This part closes the output end of a direct drive motor and holds the outer ring of its main bearing, which carries up to 300 N along the shaft and 660 N across it. Measured from the housing's end face towards the output, the 100 mm bearing ring lies from 8 to 21 mm, and the potted winding, 136.4 mm across, reaches out to 4 mm; the housing is 164 mm across with a 140 mm bore, six M5 threads and a 4 mm dowel at 30° on a 152 mm circle, and a clamp ring that centres on the bearing needs eight M4 threads on 110 mm. An 80 mm rotor hub turns inside, and one fitter must be able to lower the rotor, already hung in this part, against the pull of its magnets; 300 a year.

The bearing must sit true to the housing's bore, so the 100 mm seat, the 139.9 mm spigot and the seating face are turned in one chucking, in 6061-T6; a hooked tool reaches the seat through the shoulder's bore.

The seat is 11 mm deep for a 13 mm bearing. The ring stands 2 mm out, and the clamp ring can centre on it and press on it alone. Behind the bearing a shoulder with a 92 mm bore takes the thrust and clears the rotor hub by 6 mm.

A 137 mm pocket makes room for the winding, 0.5 mm clear at its end. It leaves a 3.5 mm web. Eight M4 at 2 N m press the bearing on it with about 20 kN, or 18 MPa of shear at the bearing's edge; the 300 N add little. The M4 threads go into the thicker 128 mm boss.

The rim is 8 mm thick, with the M5 heads sunk 5.2 mm. Three M6 threads between those screws take jacking screws. They push on the housing's face and let the rotor down slowly; at M6 x 100 they hold it back before its 55 mm magnets enter the stator. They do not centre it: the magnets also pull sideways, across an air gap of 0.6 mm, and the 3 mm spigot guides only the end of the way. So the rotor must go in and come out on a guide bar in the shaft's bore, which runs in a bush bolted to the housing and holds it within 0.1 mm of the axis.

The part in build123d (millimetres):

```python
"""End shield. Closes the housing and holds the main bearing's outer ring

z = 0 is the boss's face at the output end, and z runs into the motor; the housing's end face is at z = 19.
The heights in the constants and section lists count from the motor's output face, which is at z = -14.
"""

import math
from build123d import *

PITCH = {2.5: 0.45, 3: 0.5, 4: 0.7, 5: 0.8, 6: 1.0, 12: 1.5}
CLEARANCE = {2.5: 2.9, 3: 3.4, 4: 4.5, 5: 5.5}
LEAD_IN = 0.5  # chamfer on bores, spigots and seats
EDGE = 0.3  # chamfer on holes and small edges
PILOT_PLAY = 0.1  # comes off each large spigot, H8/f7
DOWEL_FREE = 4.2
BODY_D = 164
BODY_Z = 25
MAIN_OD = 100
MAIN_W = 13
MAIN_Z = 12
MAIN_TOP = MAIN_Z + MAIN_W
OUTER_CLAMP_PCD = 110
OUTER_CLAMP_SCREWS = 8
OUTER_CLAMP_THREAD = 10.5
SHIELD_Z, SHIELD_BOSS_D, SHIELD_RIM_T, SHIELD_WEB_T = 14, 128, 8, 3.5  # the main bearing stands out of the boss, into the clamp ring
SHIELD_SPIGOT_L, SHIELD_POCKET_D, SHIELD_SHOULDER_D = 3, 137, 92
SHIELD_PCD = 152
SHIELD_SCREWS = 6
SHIELD_SINK = 5.2
M5_CBORE = 9.5
JACK_SCREWS, JACK_ANGLE = 3, 90  # M6 jacking threads on the same circle
SHIELD_DOWEL_ANGLE = 30
HOUSING_Z = BODY_Z + SHIELD_RIM_T
STATOR_D = 140


def polar(radius, angle):
    return radius * math.cos(math.radians(angle)), radius * math.sin(math.radians(angle))


def bolt_circle(pcd, count, start=0):
    return [polar(pcd / 2, start + 360 * i / count) for i in range(count)]


def chamfered(corners):
    """A closed half section of (diameter, z) or (diameter, z, chamfer) corners as plain (diameter, z) points."""
    points = []
    for i, (d, z, *size) in enumerate(corners):
        if not size:
            points.append((d, z))
            continue
        for other in (corners[i - 1], corners[(i + 1) % len(corners)]):
            share = size[0] / math.hypot((other[0] - d) / 2, other[1] - z)
            points.append((d + (other[0] - d) * share, z + (other[1] - z) * share))
    return points


def half_section(corners, base=0):
    """The sketch to revolve, lowered by the height at which the piece sits."""
    with BuildSketch(Plane.XZ) as section:
        Polygon(*[(d / 2, z - base) for d, z in chamfered(corners)], align=None)
    return section.sketch


def face_down(z):
    return Plane((0, 0, z), x_dir=(1, 0, 0), z_dir=(0, 0, -1))


def holes_on(plane, points):
    """Hole places on a level face, given as seen from above."""
    return Locations(*[Location(plane.shift_origin((x, y, plane.origin.Z))) for x, y in points])


def core_depth(size, thread):
    return thread + 3 * PITCH[size]


def tapped(size, thread, blind=True):
    """Threaded holes at the current places, with a chamfered mouth."""
    CounterSinkHole(size / 2, size / 2 + EDGE, thread, counter_sink_angle=90)
    if blind:
        Hole((size - PITCH[size]) / 2, core_depth(size, thread))


def reamed(diameter, depth):
    CounterSinkHole(diameter / 2, diameter / 2 + EDGE, depth, counter_sink_angle=90)


SHIELD_TOP = HOUSING_Z + SHIELD_SPIGOT_L
SHIELD_OUTSIDE = [(SHIELD_BOSS_D, SHIELD_Z, LEAD_IN), (SHIELD_BOSS_D, BODY_Z), (BODY_D, BODY_Z, LEAD_IN), (BODY_D, HOUSING_Z, EDGE),
                  (STATOR_D - PILOT_PLAY, HOUSING_Z), (STATOR_D - PILOT_PLAY, SHIELD_TOP, LEAD_IN)]
SHIELD_INSIDE = [(MAIN_OD, SHIELD_Z, LEAD_IN), (MAIN_OD, MAIN_TOP), (SHIELD_SHOULDER_D, MAIN_TOP, EDGE), (SHIELD_SHOULDER_D, BODY_Z + SHIELD_WEB_T, EDGE),
                 (SHIELD_POCKET_D, BODY_Z + SHIELD_WEB_T), (SHIELD_POCKET_D, SHIELD_TOP, EDGE)]
SHIELD_HOLES = bolt_circle(SHIELD_PCD, SHIELD_SCREWS)
JACK_HOLES = bolt_circle(SHIELD_PCD, JACK_SCREWS, JACK_ANGLE)
SHIELD_DOWEL = bolt_circle(SHIELD_PCD, 1, SHIELD_DOWEL_ANGLE)
OUTER_CLAMP_HOLES = bolt_circle(OUTER_CLAMP_PCD, OUTER_CLAMP_SCREWS)

with BuildPart() as shield:
    revolve(half_section(SHIELD_OUTSIDE + SHIELD_INSIDE[::-1], SHIELD_Z), Axis.Z)
    with holes_on(face_down(BODY_Z - SHIELD_Z), SHIELD_HOLES):
        CounterBoreHole(CLEARANCE[5] / 2, M5_CBORE / 2, SHIELD_SINK, SHIELD_RIM_T)
    with holes_on(face_down(BODY_Z - SHIELD_Z), SHIELD_DOWEL):
        reamed(DOWEL_FREE, SHIELD_RIM_T)
    with holes_on(face_down(BODY_Z - SHIELD_Z), JACK_HOLES):
        tapped(6, SHIELD_RIM_T, blind=False)
    with holes_on(face_down(0), OUTER_CLAMP_HOLES):
        tapped(4, OUTER_CLAMP_THREAD)

result = shield.part
```
